This is the bar that the user of a home lat pulldown draws down from overhead. It hangs from a cable at its middle.

Requirements:
- Cable pull up to 700 N, friction included, taken by two hands that may hold the very ends.
- A wide grip with level hands, and a closer one with the hands turned.
- Two rubber grips, 128 mm long inside, are stretched over the ends. Their bore is 24.25 mm, for a 25 mm bar, and each adds 4 mm beyond the end.
- A 4 mm steel lug, with a straight foot 96 mm long, is welded on top at the middle for the cable.
- The bar passes between two posts whose fittings leave 912 mm clear.
- Bare hands and sweat.
- Volume: 20,000 a year.

The hands at the ends and the cable in the middle bend the bar. At 425 mm from the middle, each hand's 350 N gives 149 N·m. A 25 mm tube with a 1.5 mm wall has 614 mm³, so the stress is 242 MPa. Plain S235 would yield. S355 holds and keeps the bar light.

The length is 850 mm, or 858 with the grips, which leaves 27 mm on each side. From its level middle the bar falls at 30° on each side and rises again to level ends. The fall is 59 mm to the sharp corner of the path, and 47 mm once the bend has rounded it. The sloping lengths are the closer, turned grip. The straight ends are 129 mm long, so the rubber never has to sit on a bend.

All the bends share one radius of 80 mm, about three diameters, so one bending tool makes the bar. It is chromed after the lug is welded on, because paint would wear off under the hands.

The lug's 96 mm foot sets the middle of the bar, which is straight for 97 mm. If it were straight for only 57 mm, the foot would stand 2 mm off the bar at each end. The long middle takes its room from the slopes: with a fall of 65 mm the ends would be straight for only 108 mm, too short for the rubber. At 59 mm each slope keeps 50 mm of straight, so a hand there also lies on the bends beside it. The model has only the bar, without the lug.

The model, in CadQuery:

```python
"""Lat bar."""

from math import radians, tan
import cadquery as cq

BAR = 25
WALL = 1.5
BAR_TUBE = (BAR, WALL)
LAT_HALF, LAT_FLAT, LAT_DIP, LAT_ANGLE, LAT_BEND = 425, 70, 59, 30, 80  # straight under the lug's 96 mm foot and the 128 mm grips


def bore(stock):
    return stock[0] - 2 * stock[-1]


def route(corners, radius):
    points = [cq.Vector(y, z) for y, z in corners]
    line = cq.Workplane("YZ").moveTo(*corners[0])
    for before, corner, after in zip(points, points[1:], points[2:]):
        arriving = (corner - before).normalized()
        leaving = (after - corner).normalized()
        trim = radius * tan(arriving.getAngle(leaving) / 2)
        start = corner - arriving * trim
        end = corner + leaving * trim
        line = line.lineTo(start.x, start.y).tangentArcPoint((end.x, end.y), relative=False)
    return line.lineTo(*corners[-1]).wire()


def lat_bar_path():
    run = LAT_DIP / tan(radians(LAT_ANGLE))
    half = [(LAT_FLAT, 0), (LAT_FLAT + run, -LAT_DIP), (LAT_FLAT + 2 * run, 0), (LAT_HALF, 0)]
    return route([*[(-y, z) for y, z in reversed(half)], *half], LAT_BEND)


stock = BAR_TUBE
path = lat_bar_path()

result = (
    cq.Workplane("XZ", origin=(0, -LAT_HALF, 0))
    .circle(stock[0] / 2)
    .circle(bore(stock) / 2)
    .sweep(path)
)
```
